A thin plastic deck covers the top of a driverless forklift, and its rear edge needs a support on the steel bulkhead behind it. From the bulkhead's front face, y forward, and from the centre line, the deck's underside is flat to x = ±410 and y = 48; beyond that it dips. Four M6 deck screws come down at x = ±140 and ±385, y = 20. A post 120 mm wide passes through the deck with its rear face at y = 68, and the deck has a notch 124 mm wide there, open to the rear, which must not stay open. People lean on the deck with up to 500 N. The yearly need is 200.

A strip of 8 mm S355, welded along the bulkhead, does both jobs. It is 810 mm long and 38 mm deep, so it stays under the flat part of the deck and stops 10 mm before the dip.

Behind the post a tongue 120 mm wide runs on to y = 66. It lies level with the deck's underside and closes the notch but for 2 mm on each side and 2 mm at the post, so deck and post can be fitted without forcing.

The 8 mm thickness gives the M6 screws more than one diameter of thread. If all 500 N bears at one screw, 20 mm out, 40 mm of the strip's length sees only about 23 MPa. The profile is laser-cut flat, with four holes to tap.

CAD program (CadQuery, mm):

```python
"""Deck ledge."""

import cadquery as cq

BULK_Y = -240
BULK_T = 12
BAY_Y = BULK_Y - BULK_T
LEDGE_T, LEDGE_X, LEDGE_FRONT = 8, 405, -290
DECK_SCREWS = [(x, -272) for x in (-385, -140, 140, 385)]
POST = (120, 80, 5)
POST_Y = -360


def mirrored(half):
    """The right half of an outline, followed by its left half."""
    return [*half, *[(-x, y) for x, y in reversed(half) if x]]


def make_deck_ledge():
    """Carries the deck's rear edge, and closes its notch behind the post.

    Here the bulkhead's front face lies at y = -252, and forward is -y."""
    notch_x = POST[0] / 2
    outline = mirrored([
        (LEDGE_X, BAY_Y),
        (LEDGE_X, LEDGE_FRONT),
        (notch_x, LEDGE_FRONT),
        (notch_x, POST_Y + POST[1] / 2 + 2),
    ])
    inner_corners = cq.selectors.BoxSelector(
        (-notch_x - 1, LEDGE_FRONT - 1, 0), (notch_x + 1, LEDGE_FRONT + 1, LEDGE_T)
    )
    return (
        cq.Workplane("XY")
        .polyline(outline).close()
        .extrude(LEDGE_T)
        .edges("|Z").edges("<X or >X").edges("<Y").fillet(8)
        .edges("|Z").edges(inner_corners).fillet(5)
        .faces(">Z").workplane(origin=(0, 0, 0))
        .pushPoints(DECK_SCREWS).hole(6)
    )


result = make_deck_ledge()
```
